This cover closes the gear case of a child's construction toy and carries the outer shaft ends. It is the side that buyers see, and a child fits it.

Positions are (u rearward, v up) from the seam's lower front corner; s is outward from the seam, in mm.
- Mating half: posts 4.5 across reach s 4 at (15, 57.9), (24, 36.6) and (7.2, 7.9), drilled for 2.3 x 8 screws. Its 4.8 mm feet straddle the seam at u 5 and 18.7, up to v 4.6.
- Motor: axis u 10.4, front face v 39.5, can 20.1 x 15.1 x 25, bosses 6.15 and 10.
- Axles 2 mm, ending at s 10, at (19.0, 47.2) and (30.3, 49.2); both gears end at s 5.6, with radii of 6.5 and 9.6.
- Clutch pin 2 mm at (41.6, 47.2): collar face s 7.8, end s 10.2; gear radius 9.6.
- Base: the closed case stands in a seat that reaches up to v 7.4. The seat has a radius of 11.75 about the motor's axis, is 16.9 mm wide behind it, and runs from u -0.15 to 24.35.
- Motor leads: two, 1 mm thick, down through the floor at the seam, at u 11.9.
- Quantity: 100,000 a year.

A child has to close this case over six loose pieces, so every bore that meets a shaft has a chamfered mouth. The shell is moulded in ABS with 1.5 mm walls, 1.4 round the motor, and drawn along the shafts.

Each screw sits in a well that runs into the nearest wall. Below it, a socket 1 mm deep takes the mating post with 0.1 mm all round. That aligns the halves before the screw bites, and 1.5 mm of plastic lies under each head.

The axle seats are blind. The clutch pin runs in a 2.1 mm bore, and 0.2 mm of end play stays at each thrust face. Half-round cut-outs clear the other half's feet. Shelves hold the motor by its bosses and flats. All three are 0.7 mm thick at the free edge and 0.9 at the root, under two thirds of the wall. Shelves as thick as the wall would leave sink marks on the side that buyers see.

So would solid corners beside the screw wells, which would be up to 4 mm thick at the top screw. The housing of each well therefore narrows at 45 degrees toward its wall, and the corners stay hollow from the inside. About 2.5 mm remains where a well meets an outer wall. A faint sink may still show on the edge of the case there, so the first mouldings must be checked for it.

The outside carries a panel line, a grille, a louvre and a dummy screw. All face along the draw, so they need no slides.

The model, in FreeCAD:

```python
"""Outer shell, lying on its seam: x is u, y is v and z is s."""

import FreeCAD as App
import Part
from FreeCAD import Vector
from math import cos, degrees, radians, sin, sqrt, tan

DRAFT, RIB_DRAFT = 1, 0.6
RIB_T, ROOT_R, LEAD_IN = 0.7, 0.5, 0.3      # a motor shelf's free edge; draft makes it 0.9 at the root
CLEAR_D = 2.5
WELL_D = 5.2
BOSS_D = 4.8
SHELL_WALL, SHELL_D, BOX_L, BOX_H = 1.5, 11.8, 49.5, 63.5
SHELL_IN = SHELL_D - SHELL_WALL
BROW_U, BROW_V, SHOULDER_U, SHOULDER_V, BELLY_V, TAIL_V = 10, 55.7, 19, 39.7, 30.5, 36.2
COLUMN_L, COLUMN_R, COLUMN_FLAT = 24.2, 11.6, 8.3
BOX_EDGE_R, BOX_CORNER_R, BULGE_R, BULGE_D = 1.5, 1.9, 11.7, 8.5
FLOOR_V, FOOT_U, WIRE_HOLE = (3.2, 4.6), (5, 18.7), (4.4, 3.4)
WIRE_HOLE_U = sum(FOOT_U) / 2
CASE_SCREWS = [(15, 57.9), (24, 36.6), (7.2, 7.9)]
CASE_SCREW_S, CASE_BOSS_S, HOUSING_D = 5.5, 4, 7.6
HOUSING_FLANK = 1.2             # so far past the screw's axis, a housing starts to narrow toward its wall
PANEL_U, GRILLE_U, GRILLE_V, GRILLE_BARS = 36.4, (39.5, 46.8), (39.5, 57), 19
LOUVRE_U, LOUVRE_V, LOUVRE_BARS, DUMMY_SCREW, DUMMY_D = (2.4, 7.6), (48.6, 53.4), 4, (4.8, 44.4), 4.4
MOTOR_D, MOTOR_FLATS, MOTOR_L, MOTOR_NOSE, MOTOR_TAIL = 20.1, 15.1, 25, (6.15, 1.7), (10, 2.3)
MOTOR_U = 10.4
MOTOR_V = 39.5
MODULE = 0.5
WORM_PITCH_D = 5
SMALL_TEETH = 24
LARGE_TEETH = 37
PINION_TEETH = 9
WORM_PLAY, TRAIN_RISE, AXIS_V = 0.1, 10, 47.2
TRAIN_PLAY, SET_CLOSE = 0.1, 0.05
SPUR_CENTRES = MODULE * (LARGE_TEETH + PINION_TEETH) / 2 - SET_CLOSE
SMALL_AT = (MOTOR_U + (WORM_PITCH_D + MODULE * SMALL_TEETH) / 2 + WORM_PLAY, AXIS_V)
LARGE_AT = (SMALL_AT[0] + SPUR_CENTRES * cos(radians(TRAIN_RISE)), AXIS_V + SPUR_CENTRES * sin(radians(TRAIN_RISE)))
OUTPUT_AT = (2 * LARGE_AT[0] - SMALL_AT[0], AXIS_V)
SMALL_PINION_S = (1.25, 5.6)
LARGE_HUB_S = 5.6
AXLE_D = 2
AXLE_BOSS_D = 4.4
END_PLAY = 0.2
GEAR_BORE, AXLE_SEAT_D, AXLE_SEAT_S = AXLE_D + TRAIN_PLAY, 2.05, 10.3
CLUTCH_PIN_S = (-8.5, 10.2)
STOP_S = (5.6, 7.8)


def slope(length, angle=DRAFT):
    return length * tan(radians(angle))


def rect(x0, x1, y0, y1):
    """Corners (x, y, radius) of a rectangle between its sides."""
    return [(x0, y0, 0), (x1, y0, 0), (x1, y1, 0), (x0, y1, 0)]


def inset(corners, by):
    """Moves the sides of a counterclockwise outline inward."""
    smaller = []
    for i, (x, y, r) in enumerate(corners):
        before, after = corners[i - 1], corners[(i + 1) % len(corners)]
        d1 = Vector(x - before[0], y - before[1], 0).normalize()
        d2 = Vector(after[0] - x, after[1] - y, 0).normalize()
        k = by / (1 + d1.dot(d2))
        smaller.append((x - k * (d1.y + d2.y), y + k * (d1.x + d2.x), r - by if r else 0))
    return smaller


def joints(corners, level):
    """Where the rounding of each corner starts and ends, and its centre."""
    points = [Vector(x, y, level) for x, y, r in corners]
    found = []
    for i, p in enumerate(points):
        r = corners[i][2]
        back = (points[i - 1] - p).normalize()
        ahead = (points[(i + 1) % len(points)] - p).normalize()
        half = back.getAngle(ahead) / 2
        centre = p + (back + ahead).normalize() * (r / sin(half))
        found.append((p + back * (r / tan(half)), p + ahead * (r / tan(half)), centre))
    return found


def pull(corners, start, end, taper=0):
    """Extrudes an outline between two levels; it narrows toward the end by the draft angle."""
    near = joints(corners, start)
    far = joints(inset(corners, slope(abs(end - start), taper)), end)
    count = len(corners)
    faces = []
    for i in range(count):
        a0, a1, centre = near[i]
        b0, b1 = far[i][:2]
        if corners[i][2]:
            angle = degrees((a0 - centre).getAngle(a1 - centre))
            faces.append(Part.LineSegment(a0, b0).toShape().revolve(centre, Vector(0, 0, 1), angle))
        a2, b2 = near[(i + 1) % count][0], far[(i + 1) % count][0]
        faces.append(Part.Face(Part.makePolygon([a1, a2, b2, b1, a1])))
    for ring in (near, far):
        edges = []
        for i, (p0, p1, centre) in enumerate(ring):
            if corners[i][2]:
                middle = centre + (p0 + p1 - centre * 2).normalize() * (p0 - centre).Length
                edges.append(Part.Arc(p0, middle, p1).toShape())
            edges.append(Part.LineSegment(p1, ring[(i + 1) % count][0]).toShape())
        faces.append(Part.Face(Part.Wire(edges)))
    solid = Part.Solid(Part.Shell(faces))
    if solid.Volume < 0:
        solid.reverse()
    return solid


def disc(d, at, start, end, taper=0):
    """A round feature between two levels; it narrows toward the end by the draft angle."""
    base, way, length = Vector(at[0], at[1], start), Vector(0, 0, 1 if end > start else -1), abs(end - start)
    if taper:
        return Part.makeCone(d / 2, d / 2 - slope(length, taper), length, base, way)
    return Part.makeCylinder(d / 2, length, base, way)


def upright_disc(d, u, v0, v1):
    """A cylinder along v, with its axis in the seam."""
    return Part.makeCylinder(d / 2, v1 - v0, Vector(u, v1, 0), Vector(0, -1, 0))


def lead_in(d, level, at):
    """A chamfer at the mouth of a bore that runs up from a level."""
    return disc(d + 2 * LEAD_IN, at, level, level + 1.4 * LEAD_IN, 45)


def column_plan(grow, v0, v1):
    """The gearbox column between two heights, round over the motor and flat behind it."""
    r, flat = COLUMN_R + grow, COLUMN_FLAT + grow
    front, rear = -grow, COLUMN_L + grow
    p0 = Vector(front, v0, -1)
    p1 = Vector(front, v0, sqrt(r ** 2 - (MOTOR_U - front) ** 2))
    p2 = Vector(MOTOR_U + sqrt(r ** 2 - flat ** 2), v0, flat)
    p3 = Vector(rear, v0, flat)
    p4 = Vector(rear, v0, -1)
    wire = Part.Wire([
        Part.LineSegment(p0, p1).toShape(),
        Part.Arc(p1, Vector(MOTOR_U, v0, r), p2).toShape(),
        Part.LineSegment(p2, p3).toShape(),
        Part.LineSegment(p3, p4).toShape(),
        Part.LineSegment(p4, p0).toShape(),
    ])
    return Part.Face(wire).extrude(Vector(0, v1 - v0, 0))


def box_outline(r=0):
    """The gear case above the column; r rounds its outer corners."""
    return [(0, SHOULDER_V, 0), (SHOULDER_U, SHOULDER_V, 0), (SHOULDER_U, BELLY_V, 0), (BOX_L, TAIL_V, r),
            (BOX_L, BOX_H, r), (BROW_U, BOX_H, r), (BROW_U, BROW_V, 0), (0, BROW_V, r)]


def gearbox_half():
    """What both shells share: walls, floor and the motor's shelves."""
    box = pull(box_outline(BOX_CORNER_R), 0, SHELL_D, DRAFT)
    rim = [e for e in box.Edges if e.CenterOfMass.z > SHELL_D - 0.01
           and (e.CenterOfMass.y > SHOULDER_V + 1 or e.CenterOfMass.x > SHOULDER_U + 1)]
    box = box.makeFillet(BOX_EDGE_R, rim)

    box_room = pull(inset(box_outline(), SHELL_WALL), 0, SHELL_IN, DRAFT)
    box_room = box_room.makeFillet(ROOT_R, [e for e in box_room.Edges if e.CenterOfMass.z > 1])

    column = pull(rect(0, COLUMN_L, 0, SHOULDER_V + 1), 0, SHELL_D, DRAFT)
    column = column.common(column_plan(0, -1, BOX_H))

    column_room = pull(rect(SHELL_WALL, COLUMN_L - SHELL_WALL, -2, SHOULDER_V + 3), 0, SHELL_D, DRAFT)
    column_room = column_room.common(column_plan(-1.4, -3, BOX_H))
    column_room = column_room.cut(pull(rect(0, COLUMN_L, *FLOOR_V), 0, SHELL_D, -RIB_DRAFT))

    rear, nose = MOTOR_V - MOTOR_L - 0.2, MOTOR_V + 0.2
    girth = MOTOR_V - MOTOR_L / 2
    can = pull(rect(MOTOR_U - MOTOR_FLATS / 2 - 0.15, MOTOR_U + MOTOR_FLATS / 2 + 0.15, girth - 2, girth + 2), 0, SHELL_D, RIB_DRAFT)
    can = can.common(upright_disc(MOTOR_D + 1, MOTOR_U, girth - 3, girth + 3))
    motor = [
        upright_disc(MOTOR_TAIL[0] + 0.1, MOTOR_U, rear - 2, rear + 1),
        upright_disc(MOTOR_NOSE[0] + 0.1, MOTOR_U, nose - 1, nose + 2),
        can,
    ]
    shelves = []
    for v, t, seated_d in ((rear - RIB_T, RIB_T, MOTOR_FLATS), (girth - RIB_T / 2, RIB_T, MOTOR_FLATS), (nose, RIB_T, MOTOR_NOSE[0])):
        shelf = pull(rect(1, MOTOR_U + seated_d / 2 + 1.6, v, v + t), 0.1, SHELL_D, -RIB_DRAFT)
        shelves += shelf.common(column_plan(-0.7, 0, BOX_H)).cut(motor).Solids

    half = box.fuse([column, disc(2 * BULGE_R, OUTPUT_AT, 0, BULGE_D, DRAFT)]).removeSplitter()
    half = half.cut(box_room)
    half = half.cut(disc(2 * (BULGE_R - SHELL_WALL), OUTPUT_AT, 0, BULGE_D - SHELL_WALL, DRAFT))
    half = half.cut(column_room).removeSplitter()
    half = half.fuse(shelves).removeSplitter()
    wire_hole = Part.makeBox(WIRE_HOLE[0], FLOOR_V[1], WIRE_HOLE[1] / 2, Vector(WIRE_HOLE_U - WIRE_HOLE[0] / 2, 1, 0))
    return half.cut(wire_hole)


def mid_wall():
    """The room of the gearbox up to the middle of its walls, where posts and wells end."""
    room = pull(inset(box_outline(BOX_CORNER_R), 0.8), 0.9 - SHELL_D, SHELL_D - 0.9)
    return room.fuse(column_plan(-0.6, 1, SHOULDER_V)).removeSplitter()


back = SHELL_IN + 0.3
shell = gearbox_half()
shell = shell.cut([upright_disc(BOSS_D + 0.3, u, 1, FLOOR_V[1] + 1) for u in FOOT_U])

# Screw wells, each run into the nearest wall, with a socket that takes the other shell's post
room = mid_wall()
housings = []
for (u, v), wall_v in zip(CASE_SCREWS, (BOX_H - 1, BELLY_V + 2.1, FLOOR_V[1] - 0.7)):
    r, way = HOUSING_D / 2, 1 if wall_v > v else -1
    # Narrows at 45 degrees, which leaves the corners beside the well hollow
    flank = v + way * HOUSING_FLANK
    neck = r - abs(wall_v - flank)
    corners = [(u - neck, wall_v, 0), (u - r, flank, 0), (u - r, v - way * r, r - 0.1),
               (u + r, v - way * r, r - 0.1), (u + r, flank, 0), (u + neck, wall_v, 0)]
    housing = pull(corners[::way], CASE_BOSS_S - 1, back, -RIB_DRAFT)
    housings += housing.common(room).Solids
shell = shell.fuse(housings).removeSplitter()
for at in CASE_SCREWS:
    shell = shell.cut(disc(WELL_D, at, CASE_SCREW_S, SHELL_D, -RIB_DRAFT))
    shell = shell.cut(disc(BOSS_D - 0.1, at, CASE_BOSS_S, CASE_BOSS_S - 1, -10))
    shell = shell.cut(disc(CLEAR_D, at, 0, SHELL_D))

# Axle bosses and the bearing of the clutch pin
for at, face in ((SMALL_AT, SMALL_PINION_S[1]), (LARGE_AT, LARGE_HUB_S)):
    shell = shell.fuse(disc(AXLE_BOSS_D, at, face + END_PLAY, back, -RIB_DRAFT)).removeSplitter()
    shell = shell.cut(disc(AXLE_SEAT_D, at, AXLE_SEAT_S, face, -RIB_DRAFT))
    shell = shell.cut(lead_in(AXLE_D + 0.1, face + END_PLAY, at))
shell = shell.fuse(disc(BOSS_D, OUTPUT_AT, STOP_S[1] + END_PLAY, back, -DRAFT)).removeSplitter()
shell = shell.cut(disc(GEAR_BORE, OUTPUT_AT, STOP_S[1], CLUTCH_PIN_S[1] + 2 * END_PLAY))
shell = shell.cut(lead_in(GEAR_BORE, STOP_S[1] + END_PLAY, OUTPUT_AT))

# Moulded trim: a panel line, a grille, a louvre and a dummy screw
shell = shell.cut(pull(rect(PANEL_U - 0.6, PANEL_U + 0.6, TAIL_V, BOX_H - 2), SHELL_D, SHELL_D - 0.4, 20))
trim = []
for (u0, u1), (v0, v1), bars in ((GRILLE_U, GRILLE_V, GRILLE_BARS), (LOUVRE_U, LOUVRE_V, LOUVRE_BARS)):
    pitch = (v1 - v0) / (bars - 1)
    for k in range(bars):
        trim.append(pull(rect(u0, u1, v0 + (k - 0.3) * pitch, v0 + (k + 0.3) * pitch), SHELL_D, SHELL_D + 0.3, 20))
trim.append(disc(DUMMY_D, DUMMY_SCREW, SHELL_D, SHELL_D + 0.6, 15))
shell = shell.fuse(trim).removeSplitter()
slot = Part.makeBox(5, 0.9, 0.9, Vector(-2.5, -0.45, SHELL_D + 0.1))
slot.rotate(Vector(0, 0, 0), Vector(0, 0, 1), -45)
slot.translate(Vector(*DUMMY_SCREW, 0))
shell = shell.cut(slot).removeSplitter()

result = shell
Part.show(result)
```
